- Lets a school count wheel turns on a robot car with its own reflective sensor, which looks from the shaft's end: one count per 12 mm of travel or finer, wheel 65 mm across.
- Sits on the inner end of the drive shaft. Datum: the shaft's shoulder, distances toward the shaft's end.
- Shaft end: 5.4 across, 3.7 over two flats, 8 long, with a groove 0.1 deep at 4.0. The shoulder is 5.55 across.
- The gearbox wall, which is yellow, lies 1.1 behind the shoulder.
- A mounting block stands 13 from the axis.
- The deck's top is 12 below the axis, with a slot 12 long and 4.5 wide, centred at 1.25.
- 200 rpm, no load but its own weight. Goes on and off by hand.
- 40,000 a year, indoors.

Twelve millimetres of travel on a 65 mm wheel needs at least 18 counts a turn. Twenty slots give 10.2 mm.

The disc is 24 across, the most that leaves 1 mm to the mounting block. Each slot is 1.3 wide and 3.4 long at radius 9, with about 1.5 mm of plastic between neighbours, so light and dark are nearly equal. Black ABS reflects little, while the yellow gearbox wall shows through the slots. The disc is 2.5 mm thick.

The disc's face lies level with the shoulder, 1.1 mm off the gearbox and over the deck's slot. It doesn't rest on the shoulder, which is 5.55 across where the bore's mouth is 6.0. If the disc is pushed too far, its chamfer meets the shoulder's edge after 0.12 mm, and 0.98 mm is left to the gearbox. A hub stands 3 mm out on the far side, where there is room, and lengthens the bore to 5.5 mm. The chamfer takes 0.6 mm of that, so the flats grip over their full width for 4.9 mm. The bore is only 0.01 tight, so a hand can push it on. A small bead inside snaps into the shaft's groove and holds it there. A wide chamfer at the mouth finds the shaft.

The part in CadQuery (millimetres):

```python
"""Encoder disc. Its face, at z = 0, lies level with the shaft's shoulder, its hub away from the gearbox."""

import cadquery as cq

LEAD_IN = 0.3
SHAFT_D = 5.4
SHAFT_FLATS = 3.7
SHAFT_L = 37
FLAT_L = 8
RING_Z, RING_DEPTH = 14.5, 0.1  # the groove in each end of the shaft that wheel and disc catch in
PUSH_FIT = 0.01
DISC_D, DISC_T, DISC_HUB_L, DISC_SLOTS, DISC_SLOT_R = 24, 2.5, 3, 20, 9


def two_flats(d, flats):
    return cq.Sketch().circle(d / 2).rect(d + 1, flats, mode="i")


def catch_ring():
    """The groove in a shaft's end, and the bead in the socket that takes it; both flanks are ramps"""
    floor = SHAFT_D / 2 - RING_DEPTH
    return (
        cq.Workplane("XZ")
        .polyline([(floor, 0.3), (floor, -0.3), (floor + 2 * RING_DEPTH, -1.1), (floor + 2 * RING_DEPTH, 1.1)])
        .close()
        .revolve(360, (0, 0), (0, 1))
    )


def shaft_socket(depth, bead_z):
    """Barely tight on the shaft, so that it pushes on by hand: the flats drive, and the bead holds. The shaft enters at z = 0."""
    ring, section = catch_ring(), two_flats(SHAFT_D - PUSH_FIT, SHAFT_FLATS - PUSH_FIT)
    lead_in = cq.Solid.makeCone(SHAFT_D / 2 + LEAD_IN, SHAFT_FLATS / 2 - 0.2, 0.7)
    return (
        cq.Workplane("XY")
        .placeSketch(section)
        .extrude(depth)
        .union(cq.Workplane(obj=lead_in))
        .cut(ring.translate((0, 0, bead_z)))
    )


socket = shaft_socket(DISC_T + DISC_HUB_L, RING_Z - SHAFT_L / 2 + FLAT_L)
hub = cq.Solid.makeCone(4.3, 4.2, DISC_HUB_L, pnt=cq.Vector(0, 0, DISC_T))
disc = (
    cq.Workplane("XY")
    .circle(DISC_D / 2)
    .polarArray(DISC_SLOT_R, 0, 360, DISC_SLOTS)
    .rect(3.4, 1.3)
    .extrude(DISC_T)
    .union(cq.Workplane(obj=hub))
    .cut(socket)
)

result = disc
```
